One loose tool per pipette, 50,000 a year, must do three jobs in the user's workshop.

1. Turn the calibration nut, about 80 N mm. Datum is the nut's top face. It has four slots, 1.8 mm wide and 1.5 mm deep, out to 6.5 mm from the axis. A 10 mm stem stands in the middle and cannot be removed; with the dial at 20 µL it thickens 12.8 mm above the datum, and each µL less brings that 0.4 mm lower. The nut lies in a 16.3 mm hole whose rim rises up to 3.1 mm above the datum. On one side, from about 10 mm off the axis, a finger hook rises to 5.3 mm above the datum.
2. Unscrew the cone by its hexagon, 10 mm across flats and 5.5 mm high, reached from the side, hand tight.
3. Release a latch: press about 5 N, 1.3 mm deep, through a slit 5.2 mm wide and 1.7 mm high.

It should fit a pocket, under 90 mm long, and survive ethanol.

The stem stays in place, so the calibration end must slip on from the side. It is a sleeve cut open to a fork, with a 10.3 mm gap for the stem. Two dogs, 1.5 mm thick and 1.4 mm high, drop into opposite slots. The sleeve is 15.6 mm across at most, to enter the hole, and lifts the flat bar above the rim. The bar's underside is 4.5 mm above the datum, so it clears the rim but strikes the hook. The key swings freely over more than half a turn; to go further, it is lifted and set in the next slots. The total height is 8.9 mm. Over a rim of 3.1 mm that makes 12.0 mm, so it still passes under the thick part of the stem, with 0.8 mm to spare at 20 µL. At 18 µL nothing is left, so the user must set the dial to 20 µL before the key goes on.

At the other end of a 10 x 3 mm bar is an open jaw, 10.2 mm wide, with hexagon corners that hold the cone on more than two flats. The cheeks are about 5 mm wide beside the hexagon, to keep the jaw from spreading.

A tooth on the jaw's edge, 3.5 mm wide and 1.3 mm thick, stands out 3 mm and enters the latch's slit.

One moulding in glass-filled nylon gives all three, stiff enough for thin dogs.

The model, in CadQuery:

```python
"""Service key. A fork for the calibration nut, a jaw for the cone's hexagon, and a tooth that presses the latch.

Drawn upside down: Z = 0 is the bar's outer face, and the sleeve's end at Z = 7.5 stands on the nut's top face, the datum.
"""

import math

import cadquery as cq

DRAFT_ANGLE = 0.57
STEM_D = 10
CONE_D = 10
KEY_L = 50
KEY_T = 3
KEY_R = 7.8
KEY_SLEEVE = 7.5

UP = (True, True, False)
STEM_R = (STEM_D + 0.3) / 2

key = (
    cq.Workplane("XY")
    .circle(KEY_R)
    .extrude(KEY_T)
    .union(cq.Workplane("XY").center(KEY_L / 2, 0).rect(KEY_L, 10).extrude(KEY_T))
    .union(cq.Workplane("XY").center(KEY_L, 0).circle(10.5).extrude(KEY_T))
)

jaw = (
    cq.Workplane("XY", origin=(KEY_L, 0, 0))
    .polygon(6, (CONE_D + 0.2) / math.cos(math.radians(30)))
    .extrude(KEY_T)
    .union(
        cq.Workplane("XY", origin=(KEY_L + 6, 0, 0))
        .rect(12, CONE_D + 0.2)
        .extrude(KEY_T)
    )
)
key = key.cut(jaw)

key = key.union(
    cq.Workplane("XY", origin=(KEY_L, 11.5, 0)).box(3.5, 4, 1.3, centered=UP)
)

sleeve = (
    cq.Workplane("XZ")
    .polyline([(0, 0), (KEY_R, 0), (KEY_R - 0.15, KEY_SLEEVE), (0, KEY_SLEEVE)])
    .close()
    .revolve(360, (0, 0, 0), (0, 1, 0))
)
key = key.union(sleeve).union(
    cq.Workplane("XY", origin=(0, 0, KEY_SLEEVE)).box(1.5, 12.8, 1.4, centered=UP)
)

fork = (
    cq.Workplane("XY")
    .moveTo(-13, -10)
    .lineTo(-3, -10)
    .lineTo(-3, -STEM_R)
    .lineTo(0, -STEM_R)
    .threePointArc((STEM_R, 0), (0, STEM_R))
    .lineTo(-3, STEM_R)
    .lineTo(-3, 10)
    .lineTo(-13, 10)
    .close()
    .extrude(10, taper=-DRAFT_ANGLE)
)

result = key.cut(fork)
```
